Users must see the vials through the sampler's left door, yet light-sensitive samples need shade. The door is 152.25 mm wide, 197 high and 11 thick.

Measure u inward from its outer side, v up from its lower edge and w forward from its back. White rails, 25 mm high, cover the front at top and bottom. Behind each is a seat 2 mm deep, from u = 21 to 149.75, for the pane. At screw and magnet the rails are hollow beyond the seat, and their edges beside the pane are chamfered 0.7 mm. Each rail also takes a 2.2 mm tapping screw from behind at u = 29, mid-height, on a boss whose face is at w = 3.6. A magnet of 6 x 3 mm goes in at u = 137.25, v = 188.

The hinge axis is at u = 6, w = 5. Its pins have 0.1 mm of play all round, and the screws that hold the hinges have 0.25 mm in their holes. The side cover's front face lies 2.3 mm behind the door's back at the hinge axis and reaches out to u = 0. The door opens 100°. Expect cold air inside and the odd solvent splash. Yearly need: 3,000.

Smoked polycarbonate gives the view and the shade in one moulding. Lasting contact with acetonitrile would craze it, which we accept for a door.

Between the rails the pane is a shallow pan, 11 mm deep with a 2.5 mm front. It wraps round the door's outer corner, and its rim stiffens it. A 2 mm flange runs on behind both rails, where it is bonded. At each screw a boss reaches the rail's at w = 3.6, and a 5 mm recess sinks the screw's head.

The outer rear corner decides whether the door opens. Left square, it would swing at √(5² + 6²) = 7.8 mm from the hinge axis, but the cover's face is only 7.3 mm away. A 1.5 mm chamfer brings that down to 6.95 mm. Of the 0.35 mm left, the pins' play can take 0.1 mm and that of the hinges' screws 0.25 mm, which is all of it, so as drawn the door may scrape on the cover. The chamfer must grow to 2 mm: the corner then swings at √(6² + 3²) = 6.71 mm, and the mouldings' scatter must stay within the 0.24 mm that remains.

The part in CadQuery (millimetres):

```python
"""Sampler pane left, drawn where it sits in the sampler: x = w + 425, y = u - 198, z = v + 109."""

import cadquery as cq

DEPTH, HALF = 436, 198
SAMPLER_H = 324
LEFT = -1
WALL = 2.5
LEAN = 1
CORNER_R = 1.25
ROOT_R = 0.7
CLEAR = {2.2: 2.5, 2.5: 2.9, 2.9: 3.4, 3: 3.4, 4: 4.5, 5: 5.5}  # clearance holes
CROWN = 18
DOOR_BACK, DOOR_SPLIT, DOOR_GAP = 425, -45, 1.5
RAIL_H = 25
KNUCKLE = 21
RAIL_SCREW = 29
RAIL_BOSS = DOOR_BACK + 3.6
LEFT_DOOR = HALF + DOOR_SPLIT - DOOR_GAP / 2
SAMPLER_DOOR = (109, SAMPLER_H - CROWN)
MAGNET_SEAT = 6.15
MAGNET_DROP = 9
MAGNET_IN = 15


def plane(at):
    """The (y, z) workplane across x."""
    return cq.Workplane("YZ").workplane(offset=at)


def rect(at, u0, u1, v0, v1):
    return plane(at).moveTo((u0 + u1) / 2, (v0 + v1) / 2).rect(abs(u1 - u0), abs(v1 - v0))


def discs(at, centres, d):
    return plane(at).pushPoints(centres).circle(d / 2)


def hinge_levels(door):
    return door[0] + RAIL_H / 2, door[1] - RAIL_H / 2


def rail_screws(side, door):
    return [(side * (HALF - RAIL_SCREW), z) for z in hinge_levels(door)]


side = LEFT
door = SAMPLER_DOOR

length = LEFT_DOOR
low, high, back = door[0] + RAIL_H, door[1] - RAIL_H, DOOR_BACK
edge = lambda u: side * (HALF - u)
screws = rail_screws(side, door)

pane = (
    rect(back, edge(0), edge(length), low, high)
    .extrude(DEPTH - back, taper=LEAN)
    .faces(">X")
    .edges("|Z")
    .fillet(1.2)
)

# rail flanges above and below, with a radius at their roots
flanges = rect(back, edge(KNUCKLE + 0.3), edge(length - 2.8), door[0] + 0.3, door[1] - 0.3).extrude(2)
pane = pane.union(flanges)
pane = (
    pane.edges("|Y")
    .filter(lambda e: abs(e.Center().x - (back + 2)) < 0.01 and low - 1 < e.Center().z < high + 1)
    .fillet(ROOT_R)
)

# the moulding's room, with a radius in every inside corner
room = (
    rect(back, edge(WALL), edge(length - 2), low + 2, high - 2)
    .extrude(DEPTH - WALL - back, taper=LEAN)
    .edges("not <X")
    .fillet(CORNER_R)
)
pane = pane.cut(room)

# bevel along the hinge edge
bevel = (
    cq.Workplane("XY")
    .workplane(offset=low - 1)
    .polyline([(back - 1, edge(-1)), (back + 2.5, edge(-1)), (back - 1, edge(2.5))])
    .close()
    .extrude(high - low + 2)
)
pane = pane.cut(bevel)

# magnet seat
pane = pane.cut(discs(back, [(edge(length - MAGNET_IN), door[1] - MAGNET_DROP)], MAGNET_SEAT).extrude(2))

# rail screw bosses
pane = (
    pane.union(discs(back + 2, screws, 8.4).extrude(RAIL_BOSS - back - 2, taper=LEAN))
    .cut(discs(back, screws, 5).extrude(2, taper=LEAN))
    .cut(discs(back + 2, screws, CLEAR[2.2]).extrude(RAIL_BOSS - back - 2))
)

result = pane
```
